A geared motor turns a burette's valve through this coupling, which must let the burette slide on and off along the axis. Take the inner face of the housing's 2.5 mm front wall as zero, with a 10.5 mm hole on the axis. The valve's tang, 2 mm thick and 6 mm wide, comes through from the front and ends at 2 mm; the motor's 5 mm shaft, with flats 3 mm apart, comes from behind, its tip at 2.7 mm and its flats ending at 8.7 mm. The valve must turn 90 degrees between its ends: seen from the front, clockwise from tang upright to tang level. Two 3 mm pegs, 5 mm long, stand on the wall at 10.5 mm radius, 69.6 degrees either side of straight up, as end stops. A light sensor straight below the axis, 13 to 18 mm out, must be covered during the turn and clear at both ends. Torque reaches 150 N mm, and 1,500 are needed a year.

One piece joins tang to shaft, meets the stops and signals the ends. Acetal slides well on the tang and moulds all this at once.

The tang's slot is 2.8 mm wide, 0.4 mm free on each side, and opens to 4.2 mm at its mouth, so the burette finds it without aiming. That play costs about 8 degrees each way. The stop lug is 3 mm wide: lug and peg together take 33 of the 139 degrees between the pegs, which leaves 106, or 90 for the valve plus the play at both ends.

The vane is a 90 degree sector of 18 mm radius. Over 106 degrees it uncovers the sensor by 8 degrees at either end. Vane and lug are both 2 mm thick and lie just behind the wall.

The hub is 10 mm across. Its rear hole is 2.95 mm over the flats, a light press on the shaft. At the lug, 150 N mm is only 15 N.

CAD program (OpenSCAD, mm):

```openscad
// Valve coupling. Along z from its slotted face; the slot takes the valve's tang, the lug meets the housing's pegs.
// z = 0 lies 2.2 mm in front of the wall's inner face, z points to the motor and y points down; drawn with the tang upright.
// TOWER_Y, VALVE_MOTOR_Y and TANG_END count from a point 34.5 mm in front of the wall's inner face.
//
// The vane covers the light sensor except at the two ends of the turn.

$fn = 96;
eps = 0.01;

COVER_WALL = 2.5;
TOWER_Y = [32, 77, 82];
VALVE_MOTOR_Y = 48;
VANE_R = 18;
TANG_T = 2;
TANG_END = 36.5;
COUPLING_D = 10;
TANG_PLAY = 0.4;

COUPLING_Y = TOWER_Y[0] + 0.3;
COUPLING_FLANGE = [7.5, COVER_WALL - 0.1];
COUPLING_SLOT = TANG_END + 0.3 - COUPLING_Y;

r = COUPLING_D / 2;
rim = COUPLING_FLANGE[0];
flange = COUPLING_FLANGE[1];
end = VALVE_MOTOR_Y - 4.8 - COUPLING_Y;
slot_x = TANG_T / 2 + TANG_PLAY;
shaft_flats = 2.95;

module body() {
    rotate_extrude()
        polygon([
            [0, 0], [r - 0.05, 0], [r, flange], [rim, flange],
            [rim, flange + 2], [r, flange + 2], [r - 0.1, end], [0, end]
        ]);
}

module lug() {
    translate([0, 0, flange])
        rotate([0, 0, -45])
            translate([-1.5, -12.5, 0])
                cube([3, 9, 2]);
}

module vane() {
    translate([0, 0, flange])
        rotate_extrude(angle = 90)
            square([VANE_R, 2]);
}

// The tang's slot, with a lead-in at its mouth.
module tang_slot() {
    rotate([90, 0, 0])
        linear_extrude(2 * 3.7, center = true)
            polygon([
                [slot_x + 0.7, -eps], [slot_x + 0.7, 0], [slot_x, 1], [slot_x, COUPLING_SLOT],
                [-slot_x, COUPLING_SLOT], [-slot_x, 1], [-slot_x - 0.7, 0], [-slot_x - 0.7, -eps]
            ]);
}

// The motor shaft's socket, round with two flats.
module shaft_socket() {
    translate([0, 0, COUPLING_SLOT])
        linear_extrude(end - COUPLING_SLOT + eps)
            intersection() {
                circle(2.5);
                square([6, shaft_flats], center = true);
            }
}

difference() {
    union() {
        body();
        lug();
        vane();
    }
    union() {
        tang_slot();
        shaft_socket();
        // The opening between slot and socket.
        translate([0, 0, COUPLING_SLOT])
            cube([2 * slot_x, shaft_flats, 1], center = true);
    }
}
```
